- Carries the mast of a lamp tower on four posts, with the lamps' ballasts hanging below it.
- Datum: mast axis; x across, y rearward, in mm.
- Posts: 30 square, M8 threads at (±103, ±90), screwed from above.
- Mast foot (the neck): 110 across, with a 70 bore that must stay open for cables and a fan's air, pilot 76 wide and 7 deep, six M8 threads on a 94 circle from 0°, a 6 mm dowel on that circle at 30°, screwed from below.
- Ballasts and fuse block below, M4: (±80, ±78), (±140, ±80), (−88, ±47). Earth lead, M4: (88, 0).
- Deck brackets above, M4: (±136, 40), (±154, 40).
- Load: 1,000 N and a 21 kg tower, with 67 N m of tilt from a push.
- Ballasts shed heat into it.
- Covers leave a radius of about 215, but only 130 at the front.
- 300 a year.

A flat plate takes every one of these neighbours, so it is laser-cut and then drilled and tapped in a jig. Aluminium 5052-H32 spreads the ballasts' heat. At 8 mm it is thicker than the mast's 7 mm pilot and gives M4 screws a full thread without nuts.

The pilot hole is 76.3 mm, 0.3 mm of play, and centres the mast. A 6.2 mm hole for the dowel sets its angle, and six 9 mm holes pass the screws.

The plate measures 330 × 208 mm, enough for the outermost screws at x = ±154 and y = ±90. Its corners are cut back by 22 mm and rounded.

In the worst tilt, which is sideways, a pair of posts bears 500 + 103 + 67/0.206 = 928 N, 48 mm from the mast's edge. That is 45 N m. Over the 180 mm between the posts, 8 mm thick, the stress is about 23 MPa; 5052-H32 yields at about 190 MPa.

The part in OpenSCAD (millimetres):

```openscad
// Top plate. Takes the neck's pilot and dowel; the ballasts hang under it.

$fn = 96;

CLEAR_M8 = 9;  // clearance hole
TOP_T = 8;
TOP_SIZE = [330, 208];
TOP_CORNER = 22;
CORNER_R = 10;
POST_PITCH = [206, 180];
BALLAST_X = 140;  // they hang round the neck's mouth, in the fan's air, and the top plate spreads their heat
BALLAST_Y = 78;
BOND_STUD = [88, 0];
DECK_STAY_X = 145;
DECK_STAY_PITCH = 18;
DECK_SCREW_Y = 40;
NECK_PCD = 94;
PILOT_D = 76;
PILOT_PLAY = 0.3;
DOWEL_HOLE = 6.2;
DOWEL_ANGLE = 30;
SCREW_HOLE = 4;
EAR = 7;
BALLAST_L = 146;
LAMP_FUSES_L = 80;
UNDER_TOP = [  // length, x, y, turn; seen from below
    [BALLAST_L, 0, -BALLAST_Y, 0],
    [BALLAST_L, -BALLAST_X, 0, 90],
    [BALLAST_L, BALLAST_X, 0, 90],
    [BALLAST_L, 0, BALLAST_Y, 0],
    [LAMP_FUSES_L, -BOND_STUD[0], 0, 90],
];

module grid(pitch) {
    for (j = [-1, 1], i = [-1, 1])
        translate([i * pitch[0] / 2, j * pitch[1] / 2]) children();
}

module polar(radius, angle) {
    rotate(angle) translate([radius, 0]) children();
}

module ring(radius, count, start = 0) {
    for (k = [0 : count - 1])
        polar(radius, start + 360 * k / count) children();
}

// Places of the two screws of each cased unit, on the face that it stands on.
module unit_screws(units) {
    for (unit = units, way = [-1, 1])
        translate([unit[1], unit[2]])
            rotate(unit[3])
                translate([way * (unit[0] / 2 + EAR), 0]) children();
}

module deck_screws() {
    for (i = [-1, 1], j = [-1, 1])
        translate([i * DECK_STAY_X + j * DECK_STAY_PITCH / 2, DECK_SCREW_Y]) children();
}

module outline() {
    offset(r = CORNER_R) offset(delta = -CORNER_R)
        hull() {
            square([TOP_SIZE[0] - 2 * TOP_CORNER, TOP_SIZE[1]], center = true);
            square([TOP_SIZE[0], TOP_SIZE[1] - 2 * TOP_CORNER], center = true);
        }
}

linear_extrude(TOP_T)
    difference() {
        outline();

        circle(d = PILOT_D + PILOT_PLAY);

        grid(POST_PITCH) circle(d = CLEAR_M8);
        ring(NECK_PCD / 2, 6) circle(d = CLEAR_M8);

        polar(NECK_PCD / 2, DOWEL_ANGLE) circle(d = DOWEL_HOLE);

        translate(BOND_STUD) circle(d = SCREW_HOLE);
        mirror([0, 1]) unit_screws(UNDER_TOP) circle(d = SCREW_HOLE);
        deck_screws() circle(d = SCREW_HOLE);
    }
```
